- Job: carries the right end of a three-pole switch on a cabinet's back plate and holds the bush of its drive shaft.
- Datum: shaft axis, and the flat end face of the moulded housing. The back plate is 54 mm behind the axis.
- Two M6 screws in the back plate, 11 mm outboard of the end face and 25 mm above and below the axis.
- Bush: 23.08 mm outside, pressed in on the axis.
- Two M4 tie rods: 5 mm forward and 36 up; 5 rearward and 36 down.
- Two moulded pegs, 4.8 mm in diameter and 2 high: 11.5 forward and 26 up; 14 rearward and 33 down.
- The end face is the floor of a recess in the housing, 3 mm deep and 81.4 mm high, starting 17.2 mm in front of the axis and open to the rear.
- An M6 earth bolt with a 12 mm washer is needed behind the housing.
- Worst loads: 650 N pull at one screw, 2 kN sideways from the bush.
- Indoor cabinet; 30,000 a year.

One bent plate can do all of this: a web against the housing and a foot on the back plate. I stamp it from 2 mm S355 and zinc plate it.

The foot sets the thickness. At one screw, 650 N acts 10 mm from the web's middle on half the 81 mm height: 6,500/(40.5 × 2²/6) = 240 MPa. At 1.5 mm it would be about 430 MPa, above yield. The bush only presses at 2,000/(23 × 2) = 43 MPa.

The foot turns outward, where a screwdriver can reach. Its slots are 7 mm wide and open at the edge, so they accept screws set slightly too far outboard.

The peg holes are 5 mm, for 0.1 mm of play all round, because they centre the bush on the shaft. The rods get 4.5 mm holes.

The earth hole sits 43 mm behind the axis. Its washer ends at 49 mm, short of the bend, which starts at 50.4 mm.

The part in build123d (millimetres):

```python
"""Right bracket. From the shaft axis and the housing's end face, X points to the rear, Y up and Z outboard."""

from build123d import *

WIDTH = 150
RODS = ((-5, 36), (5, -36))
ROD_HOLE = 4.5
RIM = 3
BRACKET_T, BRACKET_H, BRACKET_FRONT, BRACKET_BACK = 2, 81, -17, 54
BRACKET_X = WIDTH / 2 - RIM
FOOT_L, FOOT_R, FOOT_BEND, NOSE_R = 18.5, 5, 1.6, 2
SLOT_W, SLOTS_X, SLOTS_Z = 7, 166, 50  # two M6 screws here; SLOTS_X spans the screws at both ends of the switch
EARTH_AT = 43  # an M6 earth bolt
BRACKET_HOLES = ((18, 12, 5), (EARTH_AT, 0, 6.6))
DOWEL_D, DOWELS = 5, ((-11.5, 26), (14, -33))  # moulded pegs locate the right bracket and its bush
BUSH_D = 23


def bent(middle, thickness, radius):
    """The section of a bent strip, from its middle line and inside radius."""
    with BuildSketch() as section:
        with BuildLine():
            FilletPolyline(*middle, radius=radius + thickness / 2)
        trace(line_width=thickness)
    return section.sketch


eye = BUSH_D
dowels = DOWELS

middle, back = BRACKET_T / 2, BRACKET_BACK - BRACKET_T / 2
with BuildPart() as bracket:
    with BuildSketch(Plane.XZ):
        add(bent([(BRACKET_FRONT, middle), (back, middle), (back, FOOT_L)], BRACKET_T, FOOT_BEND))
    extrude(amount=BRACKET_H / 2, both=True)
    fillet(bracket.edges().filter_by(Axis.X).group_by(Axis.Z)[-1], FOOT_R)
    fillet(bracket.edges().filter_by(Axis.Z).group_by(Axis.X)[0], NOSE_R)
    for x, y, d in ((0, 0, eye), *BRACKET_HOLES, *[(*rod, ROD_HOLE) for rod in RODS], *[(*dowel, DOWEL_D) for dowel in dowels]):
        with Locations((x, y)):
            Hole(d / 2)
    with BuildSketch(Plane.YZ.offset(BRACKET_BACK)):
        with GridLocations(SLOTS_Z, 0, 2, 1):
            SlotCenterPoint((0, FOOT_L), (0, SLOTS_X / 2 - BRACKET_X), SLOT_W)
    extrude(amount=-BRACKET_T, mode=Mode.SUBTRACT)

result = bracket.part
```
